Design the grab handle of a towed survey vehicle that a crew of four lifts about the deck.
- It stands outside a plastic cover, on two washers 136 mm apart, centre to centre.
- At each washer an M8 screw comes up from inside and stands 11.7 mm proud.
- A gloved hand must fit: at least 45 mm under the grip and 110 mm between the legs.
- Pull: up to 550 N straight up, in the middle of the grip. The cover slopes there, so this is 39 degrees off square to it.
- No sharp edges, and nothing that snags a line.
- Salt water and sun; the grip should not glare or chill the hand like bare metal.
- 48 a year.

A plain loop of round bar has no edges and no joints, so I bend it from 316. The bar is 12 mm. Even if the legs gave the grip no stiffness, 550 N × 136 / 4 = 18.7 N m on 170 mm³ is 110 MPa, about half the yield of annealed bar.

The legs stand 136 mm apart, which leaves 124 mm between them, and 120 mm where they are sleeved. The grip's axis is 54 mm up, so 48 mm stay free under the bar and 46 mm under its sleeve. The bends have a radius of 24 mm at the bar's axis, twice its diameter. Below them each leg is straight for 30 mm. That holds an M8 thread 14 mm deep with its drilled tip, and the 11.7 mm of screw don't bottom. Around the thread, the slanting pull bends each foot with 550 × sin 39° × 54 / 2 = 9.3 N m, or 69 MPa.

Both ends are tapped in a jig. Black powder coat, 80 µm, takes away the glare; the threads are masked. It doesn't take away the cold touch: heat passes so thin a coat in under a tenth of a second, so with the coat alone the grip chills the hand much like bare metal. So a black, UV-resistant heat-shrink sleeve goes on over the coat, 2 mm thick once shrunk. At 0.15 mm²/s, usual for plastic, heat needs about 2² / 0.15 = 27 s to pass it. The sleeve covers the grip and both bends, and ends 5 mm down each straight leg. It is lined with hot-melt glue, which keeps salt water from under it and runs out into a soft fillet at each end, where no line can catch. Along the bar it measures 88 + 2 × 37.7 + 2 × 5 = 173 mm once shrunk. It goes on last, so the model below is the steel bar alone.

The part in build123d (millimetres):

```python
"""Handle."""

from build123d import *

HANDLE_BAR = 12
HANDLE_SPAN = 136
HANDLE_H = 54
HANDLE_BEND_R = 24
HANDLE_THREAD = 14
PITCH = {3: 0.5, 5: 0.8, 6: 1, 8: 1.25, 10: 1.5, 12: 1.75}
SIDES = (-1, 1)
DOWN = (0, 0, -1)


def facing(origin, way, x_dir=None):
    """A place at origin whose z points along way."""
    return Location(Plane(origin, x_dir=x_dir, z_dir=way))


def tapped(size, depth, pitch=None):
    """A blind thread at the present places, drilled three pitches deeper."""
    pitch = pitch or PITCH[size]
    CounterBoreHole((size - pitch) / 2, size / 2, depth, depth + 3 * pitch)


half = HANDLE_SPAN / 2
with BuildPart() as handle:  # the steel bar; the grip's sleeve is shrunk on after the powder coat
    with BuildLine(Plane.XZ):
        FilletPolyline((-half, 0), (-half, HANDLE_H), (half, HANDLE_H), (half, 0), radius=HANDLE_BEND_R)
    with BuildSketch():
        with Locations((-half, 0)):
            Circle(HANDLE_BAR / 2)
    sweep()
    with Locations(*(facing((s * half, 0, 0), DOWN) for s in SIDES)):
        tapped(8, HANDLE_THREAD)

result = handle.part
```
